- One of four propellers of a 36 g indoor drone. This one turns anticlockwise, seen from above. Two to a craft: 200,000 a year.
- Must lift 15 gf in free air from 0.5 mN·m, at about 40,000 rpm.
- Datum: top of the motor can, on its axis.
- Shaft: plain, 0.8 mm, ending 5.0 mm above the can. The propeller goes on by hand and has to stay on.
- A fixed cap, its lid 9 mm across, ends 1.1 mm above the can and must not be touched.
- Blades may sweep a radius of 20.5 mm, between 2.4 and 8.5 mm above the can.
- It may strike the cage or furniture.
- The child must be able to tell it from the clockwise kind. The frame beside this motor carries two pips, 1.5 mm apart.

Lift from a small torque calls for nearly all the diameter there is, so I make it 38.5 mm, with two blades. The chord is 7.1 mm at its widest, or 6.9 mm seen from above. The pitch falls from 22° at the root to 5.5° at the tip, with 5.5% camber. I estimate 16.4 gf at 0.5 mN·m, still to be tested.

The material is moulded PA6, which is tough when a blade strikes something. The blades thin from 1.0 mm at the root to 0.3 mm at the edges and tip, to save mass.

The hub is 3.7 mm across and 4.3 mm high. Three flats in its bore lie 0.7 mm across and grip the 0.8 mm shaft. The relief between them gives the nylon somewhere to go. The bore is 3.3 mm deep and seats on the shaft's tip, which holds the hub 0.6 mm above the cap however hard it is pushed. A cone at the mouth guides the shaft in.

Two pips under each blade match those on the frame.

CAD program (CadQuery, mm):

```python
"""Propeller CCW. Its origin is the middle of the hub's underside, 1.7 mm above the top of the motor can.

MOTOR_Z and PROP_Z are heights above the ground that the drone stands on.
"""

from math import radians, tan
import cadquery as cq

MOTOR_LONG = 15
MOTOR_Z = 2.9
SHAFT_D, SHAFT_OUT = 0.8, 5
CRUSH = 0.1  # interference across the flats of a propeller's bore
PROP_Z = 19.6
HUB_D, HUB_HIGH, HUB_R, BLADE_Z = 3.7, 4.3, 1.2, 2.3
DIMPLE_D, DIMPLE_DEEP = 0.9, 0.3
PROP_R, BLADE_ROOT = 19.25, 1.1
ROOT_ANGLE, TIP_ANGLE, CAMBER = 22, 5.5, 0.055
BLADE_EDGE = 0.3
BLADE = [(BLADE_ROOT, 1.35, -1.35, 1.0), (3.5, 2.1, -2.2, 0.9), (6.5, 2.8, -3.0, 0.8), (10, 3.3, -3.6, 0.7), (13.5, 3.2, -3.5, 0.65),
         (16.1, 2.7, -2.8, 0.55), (18, 1.8, -1.9, 0.45), (18.85, 1.1, -1.1, 0.35), (PROP_R, 0.45, -0.45, BLADE_EDGE)]
PIPS = {-1: 1, 1: 2}
PIP_D = 0.9
PIP_HIGH = 0.2
PIP_PITCH = 1.5


def pips(hand):
    """The marks of one hand, in a row along x; they stand PIP_HIGH below z = 0."""
    pip = cq.Solid.makeCone(PIP_D / 2 - 0.1, PIP_D / 2, 2.5 * PIP_HIGH)
    return (
        cq.Workplane("XY")
        .pushPoints([(k * PIP_PITCH, 0, -PIP_HIGH) for k in range(PIPS[hand])])
        .eachpoint(lambda loc: pip.moved(loc))
    )


def blade_slope(r):
    """Rise of the blade's chord for each millimetre across."""
    root, tip = tan(radians(ROOT_ANGLE)), tan(radians(TIP_ANGLE))
    return root + (tip - root) * (r - BLADE_ROOT) / (PROP_R - BLADE_ROOT)


def blade_line(r, lead, trail, share):
    """A point (y, z) of the camber line, at a share of the chord from the trailing edge."""
    y = trail + share * (lead - trail)
    return y, BLADE_Z + y * blade_slope(r) + 4 * share * (1 - share) * CAMBER * (lead - trail)


def blade_section(r, lead, trail, thick):
    """A thin cambered plate with a land at each edge."""

    def at(share, up):
        y, z = blade_line(r, lead, trail, share)
        return y, z + up / 2

    return (
        cq.Workplane("YZ", origin=(r, 0, 0))
        .moveTo(*at(1, BLADE_EDGE))
        .lineTo(*at(1, -BLADE_EDGE))
        .threePointArc(at(0.5, -thick), at(0, -BLADE_EDGE))
        .lineTo(*at(0, BLADE_EDGE))
        .threePointArc(at(0.5, thick), at(1, BLADE_EDGE))
        .close()
        .val()
    )


hand = 1

r, lead, trail, thick = BLADE[1]
y, z = blade_line(r, lead, trail, 0.5)
blade = (
    cq.Workplane(obj=cq.Solid.makeLoft([blade_section(*row) for row in BLADE]))
    .union(pips(hand).translate((r, y, z - thick / 2)))
)

hub = (
    cq.Workplane("XZ")
    .lineTo(HUB_D / 2, 0)
    .lineTo(HUB_D / 2, HUB_HIGH - HUB_R)
    .tangentArcPoint((HUB_D / 2 - HUB_R, HUB_HIGH), relative=False)
    .lineTo(0, HUB_HIGH)
    .close()
    .revolve(360, (0, 0), (0, 1))
)
prop = hub.union(blade).union(blade.rotate((0, 0, 0), (0, 0, 1), 180))

# Three flats grip the 0.8 mm shaft, whose tip seats on the floor and keeps the hub off the cap
room = (SHAFT_D + CRUSH) / 2
depth = MOTOR_Z + MOTOR_LONG + SHAFT_OUT - PROP_Z
bore = (
    cq.Workplane("XY")
    .circle(room)
    .extrude(depth)
    .intersect(cq.Workplane("XY").polygon(3, 2 * (SHAFT_D - CRUSH)).extrude(depth))
)
prop = prop.cut(bore).cut(cq.Workplane(obj=cq.Solid.makeCone(room + 0.25, room - 0.25, 0.5)))

# Dimple in the dome
dimple = cq.Workplane("XY", origin=(0, 0, HUB_HIGH - DIMPLE_DEEP)).circle(DIMPLE_D / 2).extrude(DIMPLE_DEEP)
prop = prop.cut(dimple)

result = prop
```
